Design the fork for a steered wheel under a pool-cleaning robot. Datum: the swivel axis at the pool floor, z up, y outward, in mm.

The chassis has a socket with its thrust face at z 58; the bore narrows from 9.6 there to 9.3 at z 72, where it is open above. Around it is a recess of 23.5 radius from z 54 to 58. The wheel is 50 across, with a hub 13.8 wide, on a 4 mm stainless axle at z 26, set 4 outward from the swivel axis. A loose 4 mm peg must stand in the fork at radius 17.5, at -140, -90 (inward) or -40°, to limit its swing. Its top runs in a slot in the recess's roof; its collar, 7 across and 0.8 thick, lies on the fork under that roof.

The fork has to turn by hand force or less, and come out for cleaning without tools. Under water it carries up to 3 N; set down full of water on land, allow 35 N. We need 60,000 a year.

Acetal slides well in water and springs back after bending, so one injection moulding can be bearing, snap and fork.

A split stem, 9.2 mm across, turns in the socket. Its two barbs are 10.8 mm across and catch 0.75 mm a side above the 9.3 mm bore, with 0.3 mm of end play. The slot runs down to the crown, so each half bends over about 20 mm; pinching the tips frees the fork.

The crown is a 45 mm disc, 2.5 mm thick, which fits the recess. Only a 15 mm raised face rubs at z 58, which keeps the friction's lever short. Three holes in the crown take the peg.

At the crown the legs are 3.4 mm thick and 14 mm apart. Draft makes that 2.8 mm and 14.6 mm at the axle, where the 13.8 mm hub has 0.8 mm of side play. They grip the axle in 3.96 mm holes. Slides form these holes and the undersides of the barbs.

CAD program (CadQuery, mm):

```python
"""Swivel fork."""

import math
import cadquery as cq

WALL = 2.5
DRAFT = 1
RIB_DRAFT = 0.6
PRESS = 0.04  # the axle's hole is this much under its shank; the axle's knurl stands 0.2 proud of the shank
LEAD_IN = 0.4
WHEEL_D = 50
AXLE_D = 4
AXLE_L = 20
ROCK = 1
TRAIL = 4  # outward
SOCKET_Z = 58
SOCKET_TOP = 72
STEM_D, STEM_SLOT, BARB = 9, 3, 0.9
CROWN_R, CROWN_Z, LEG_X, LEG_T = 22.5, 54.5, 7, 3.4
LIMIT_R = 17.5
LIMIT_D = 4
LIMITS = {"A": (-140, 11, 14), "B": (-90, 5, 11), "C": (-40, 2, 5)}  # the peg's place, and the wheel's least and greatest angle


def tan(angle):
    return math.tan(math.radians(angle))


def polar(r, angle):
    return r * math.cos(math.radians(angle)), r * math.sin(math.radians(angle))


def turned(*corners, seam):
    """A section of corners (r, z), revolved about z."""
    section = cq.Workplane("XZ").polyline(corners).close()
    return section.revolve(360, (0, 0), (0, 1)).rotate((0, 0, 0), (0, 0, 1), seam)


crown_top, axle_z = CROWN_Z + WALL, WHEEL_D / 2 + ROCK
stem_top = SOCKET_TOP + 5
thrust_r, stem_r = STEM_D / 2 + 3, STEM_D / 2 + 0.1

part = turned(
    (0, CROWN_Z),
    (CROWN_R, CROWN_Z),
    (CROWN_R - WALL * tan(DRAFT), crown_top),
    (thrust_r, crown_top),  # thrust face
    (thrust_r - (SOCKET_Z - crown_top) * tan(DRAFT), SOCKET_Z),
    (stem_r, SOCKET_Z),
    (stem_r - (stem_top - SOCKET_Z) * tan(RIB_DRAFT), stem_top),
    (0, stem_top),
    seam=50,
)

barb = turned(
    (0, SOCKET_TOP + 0.3),
    (STEM_D / 2 + BARB, SOCKET_TOP + 0.3),
    (STEM_D / 2 + BARB - 0.1, SOCKET_TOP + 1),
    (STEM_D / 2 - 0.6, stem_top),
    (0, stem_top),
    seam=20,
)
barb_width = cq.Workplane("XY", origin=(0, 0, SOCKET_TOP)).box(2 * STEM_D, 4, 6, centered=(True, True, False))
part = part.union(barb.intersect(barb_width))  # round like the socket, so that they let go before the pinched stem shuts

stem_slot = (
    cq.Workplane("XY", origin=(0, 0, SOCKET_TOP + 6))
    .rect(STEM_SLOT + 0.4, STEM_D + 1.4)
    .extrude(crown_top - SOCKET_TOP - 6, taper=RIB_DRAFT)
)
part = part.cut(stem_slot)

leg = (
    cq.Workplane("YZ", origin=(LEG_X, 0, 0))
    .polyline([(-13, CROWN_Z), (TRAIL - 5, axle_z - 6), (TRAIL + 5, axle_z - 6), (13, CROWN_Z)])
    .close()
    .extrude(LEG_T)
    .edges("|X and <Z")
    .fillet(5)
)
leg_draft = (
    cq.Workplane("XY", origin=(LEG_X + LEG_T / 2, 0, CROWN_Z))
    .rect(LEG_T, 40)
    .extrude(-CROWN_Z, taper=RIB_DRAFT)
)
leg = leg.intersect(leg_draft)
part = part.union(leg).union(leg.mirror("YZ"))

axle = cq.Workplane("YZ").center(TRAIL, axle_z).circle((AXLE_D - PRESS) / 2).extrude(AXLE_L, both=True)
part = part.cut(axle)

limit_d = LIMIT_D + 0.15
result = (
    part.copyWorkplane(cq.Workplane("XY", origin=(0, 0, crown_top)))
    .pushPoints([polar(LIMIT_R, at) for at, *_ in LIMITS.values()])
    .cskHole(limit_d, limit_d + 2 * LEAD_IN, 90)
)
```
